The navigation lidar of a driverless stacker has to look over the truck's own mast. We need the upright that carries it.

Heights count from the flat steel bracket that it stands on.

- On top comes a 5 mm steel plate of 120 mm diameter, about 0.45 kg, and on that the lidar, 1.3 kg and 110 mm high. The middle of its window is 61 mm above the plate.
- Its lowest rays point 15 degrees down, all round.
- The lowered mast's top beam is at 218.5 mm. Its farthest corners are 521 mm away, measured level.
- The lidar's top must stay under 680 mm.

The picture must not shake when the truck runs over floor joints. Bracket and plate are weldable steel, painted afterwards. Indoors, 150 a year.

The rays set the length. At the beam's far corners they have dropped 521 x tan 15° = 140 mm, so the window's middle must be above 358 mm. Plate and lidar supply 66 mm of that, which leaves at least 292 mm for the post. It is 310.5 mm, 18 mm more than needed, and the lidar's top ends at about 426 mm.

Against shaking, a round tube is equally stiff in every direction. At 25 mm outside and 2 mm wall it bends by about 1 mm for 120 N at the lidar's middle. With 1.75 kg on top, that gives a natural frequency near 40 Hz, if the bracket is stiff.

The piece is S235 tube, sawn square at both ends and welded between bracket and plate. It has no holes, threads or flanges of its own, so there is nothing to machine. It is painted together with the frame that it belongs to.

The model, in CadQuery:

```python
"""Lidar post."""

import cadquery as cq

HOOP_D = 25
HOOP_WALL = 2
HOOP_TOP = 1750
CROWN_T = 4
LIDAR_Z = 2082
LIDAR_PLATE_T = 5

POST_Z = HOOP_TOP + HOOP_D / 2 + CROWN_T
LIDAR_POST_L = LIDAR_Z - LIDAR_PLATE_T - POST_Z


def make_lidar_post():
    return (
        cq.Workplane("XY")
        .circle(HOOP_D / 2)
        .circle(HOOP_D / 2 - HOOP_WALL)
        .extrude(LIDAR_POST_L)
    )


result = make_lidar_post()
```
